Hips, knees and elbows of a humanoid robot swing on the same pivot, and this is its axle.
- Inner link: a hub of aluminium 46 mm wide, bored 14.97 mm. The axle turns with it.
- Outer link: a fork with two drawn-cup needle bearings for a 15 mm shaft. They have no inner rings, are 12 mm wide, and begin 24 mm to each side of the hub's middle.
- One end carries an encoder magnet in a cup 10 mm across and 4 mm high, flush with the bearing's outer face.
- The axle must come out from the magnet's side for service.
- Load: up to 14 kN across the pivot, swinging through up to 130°.
- Twelve a year.

The needles run straight on the axle, so its surface must be as hard as a bearing ring. That settles 100Cr6, turned, hardened and ground to 15 mm. The 14.97 mm hub grips it by a press fit.

It ends flush with both bearings: 2 × (24 + 12) = 72 mm. The end that enters first has a 0.8 mm chamfer.

Each bearing takes half the load, 7 mm out from the hub's face: 7,000 × 7 = 49 N m. A solid 15 mm section carries that at 148 MPa.

The magnet's cup sits in a 10.2 mm pocket, 4 mm deep. Behind it is an M8 thread for a puller, which can be reached once the magnet is out. Pocket and thread end outside the hub's face, so the section that bends most stays solid.

The press fit sets the thread's size. In a hub 30 mm across, as at hip and knee, the 0.03 mm of interference gives about 64 MPa; on π × 15 × 46 = 2,168 mm² and with a friction of 0.1 that holds 14 kN. An M4 screw of grade 12.9 yields at 9.5 kN, too little to pull the axle out; an M8 yields at 39 kN. The thread is 6 mm deep, and its core hole ends flat 8 mm behind the pocket, 1 mm outside the hub's face.

The model, in build123d:

```python
"""Pivot pin along z: the magnet's end is at z = 0, the hub's middle at z = -36."""

from build123d import *

PITCH = {2: 0.4, 2.5: 0.45, 3: 0.5, 4: 0.7, 5: 0.8, 6: 1, 8: 1.25, 10: 1.5}
LEAD = 0.4  # chamfer of the magnet's end
PIVOT_PIN = 15
NEEDLE_WIDTH = 12
FORK_IN = 24
MAGNET = (10, 4)
WAYS = {"+X": (1, 0, 0), "-X": (-1, 0, 0), "+Y": (0, 1, 0), "-Y": (0, -1, 0), "+Z": (0, 0, 1), "-Z": (0, 0, -1)}
CUT = Mode.SUBTRACT


def at(origin=(0, 0, 0), z="+Z", y=None):
    """A frame with its z axis, and its y axis if that matters, along named ways."""
    z_dir = Vector(WAYS[z])
    y_dir = Vector(WAYS[y or ("+Y" if z[1] == "Z" else "+Z")])
    return Plane(origin, y_dir.cross(z_dir), z_dir).location


def lathe(profile, places=(Location(),), mode=Mode.ADD):
    """Revolves a profile of (diameter, z) about z, once at each place."""
    section = Face(Wire.make_polygon([(d / 2, 0, z) for d, z in profile]))
    with BuildPart(mode=Mode.PRIVATE) as tool:
        revolve(section, Axis.Z)
    add([tool.part.solid().moved(place) for place in places], mode=mode)


def drill(places, d, depth, lead=0, sink=None):
    """Holes into the faces at places, with a lead-in chamfer or a counterbore (diameter, depth)."""
    mouth = [(sink[0], 0), (sink[0], -sink[1]), (d, -sink[1])] if sink else [(d + 2 * lead, 0), (d, -lead)] if lead else [(d, 0)]
    lathe([(0, 0), *mouth, (d, -depth), (0, -depth)], places, CUT)


def tap(places, m, depth, pitch=None, core=None):
    """Blind threads, with their core hole drilled on for the tap's lead."""
    pitch = pitch or PITCH[m]
    core = core or depth + round(2 * pitch + 0.5)
    lathe([(0, 0), (m, 0), (m, -depth), (m - pitch, -depth), (m - pitch, -core), (0, -core)], places, CUT)


def pin_profile(length):
    return [(PIVOT_PIN - 1.6, -length), (PIVOT_PIN, 0.8 - length), (PIVOT_PIN, -LEAD), (PIVOT_PIN - 2 * LEAD, 0)]


PIN_LENGTH = 2 * (FORK_IN + NEEDLE_WIDTH)
length = PIN_LENGTH

with BuildPart() as p:
    lathe([(0, -length), *pin_profile(length), (0, 0)])
    drill([at()], MAGNET[0] + 0.2, MAGNET[1])
    tap([at((0, 0, -MAGNET[1]))], 8, 6, core=8)  # for a puller; the core hole ends flat, 1 mm outside the hub's face

result = p.part
```
